- Covers the power plug and cables where a robot arm stands on a cabinet's roof, so that nothing snags or hits them.
- Datum: the arm's vertical axis at the roof's upper face; x points away from the plug.
- The arm's foot is 196 square and 30 thick, with a round neck of 166 above it. The plug leaves it at x = -98, 17 above the roof, is 30 across and ends at x = -160.
- Three cables then turn down into a grommet at x = -200, 38 across. Its 26 bore is open round them, and leads into a bay that is sealed off from the electrics.
- The roof ends at x = -297 and is 1.5 sheet. Under it sit four M4 clinch nuts for the hood, at x = -192 and -137, 120 to either side of the axis.
- The turning arm passes 84 above the roof, further out than 125 from the axis, while its upper arm is level or higher. The upper arm can lean to 35° below level, and its flange then comes down to 33 above the roof.
- Knocks from cartons and tools; dust and splashes. It comes off whenever the arm is unplugged.
- 150 a year.

It has to come off easily and take a knock, and nothing rests on it. One piece of 1.5 mm DC01, laser-cut, folded and powder-coated, does that without a weld.

The section is a hat: 220 wide and 66 high outside, with an 18 mm foot along each side. A tongue of the top folds down as the end wall and stops 0.5 above the roof. The other end is open and stops 2 mm short of the arm's foot. The foot covers only its lower part, so splashes can get in above, and the plug must seal itself. The grommet is open, so what stands in the bay below it must bear splashes too.

At 66 the hood stays 18 under the turning arm, as long as the upper arm is level or higher. Leaned over the hood by more than 13° below level, the upper arm strikes it, so the controller must bar that pose before the arm first runs. The end wall stands at x = -237, which leaves the cables some 35 mm beyond the grommet's centre for their bend. Four 4.5 holes in the side feet take M4 screws from above, so the plug is reached without opening the cabinet.

The part in FreeCAD (millimetres):

```python
"""Cable hood."""

import math
import FreeCAD as App
import Part
from FreeCAD import Vector

CLEAR = {3: 3.4, 4: 4.5, 5: 5.5, 6: 6.6, 8: 9, 10: 11, 12: 13.5, 16: 17.5}
SHEET = 1.5
HOOD, HOOD_X = (137, 220, 66), -237
HOOD_SCREWS = [(HOOD_X + x, j * (HOOD[1] / 2 + 10)) for x in (45, 100) for j in (-1, 1)]


def outline(points, x):
    """A polygon in the YZ plane at x; a point's third number rounds that corner."""
    corners = [Vector(x, p[0], p[1]) for p in points]
    arcs, ends = [], []
    for i, p in enumerate(corners):
        radius = points[i][2] if len(points[i]) == 3 else 0
        if not radius:
            arcs.append(None)
            ends.append((p, p))
            continue
        u = (corners[i - 1] - p).normalize()
        v = (corners[(i + 1) % len(corners)] - p).normalize()
        half = u.getAngle(v) / 2
        start = p + u * (radius / math.tan(half))
        end = p + v * (radius / math.tan(half))
        middle = p + (u + v).normalize() * (radius / math.sin(half) - radius)
        arcs.append(Part.Arc(start, middle, end).toShape())
        ends.append((start, end))
    edges = []
    for arc, a, b in zip(arcs, ends, ends[1:] + ends[:1]):
        if arc:
            edges.append(arc)
        edges.append(Part.LineSegment(a[1], b[0]).toShape())
    return Part.Face(Part.Wire(edges))


def make_cable_hood():
    length, width, height = HOOD
    y, x0 = width / 2, HOOD_X + 2 * SHEET

    # the bent sheet, with an inside radius of SHEET
    outer = [(y + 18, SHEET, 0), (y, SHEET, SHEET), (y, height, 2 * SHEET)]
    inner = [(y - SHEET, height - SHEET, SHEET), (y - SHEET, 0, 2 * SHEET), (y + 18, 0, 0)]
    section = outer + [(-a, b, r) for a, b, r in reversed(outer)]
    section += [(-a, b, r) for a, b, r in reversed(inner)] + inner
    hood = outline(section, x0).extrude(Vector(length - 2 * SHEET, 0, 0))

    # the end flange, folded down from the top
    w = y - 3 * SHEET
    edge = outline([(-w, height - SHEET), (w, height - SHEET), (w, height), (-w, height)], x0)
    bend = edge.revolve(Vector(x0, 0, height - 2 * SHEET), Vector(0, -1, 0), 90)
    flange = Part.makeBox(SHEET, 2 * w, height - 2 * SHEET - 0.5, Vector(HOOD_X, -w, 0.5))
    hood = hood.fuse([bend, flange]).removeSplitter()

    holes = [Part.makeCylinder(CLEAR[4] / 2, SHEET + 2, Vector(sx, sy, -1)) for sx, sy in HOOD_SCREWS]
    return hood.cut(holes)


result = make_cable_hood()
Part.show(result)
```
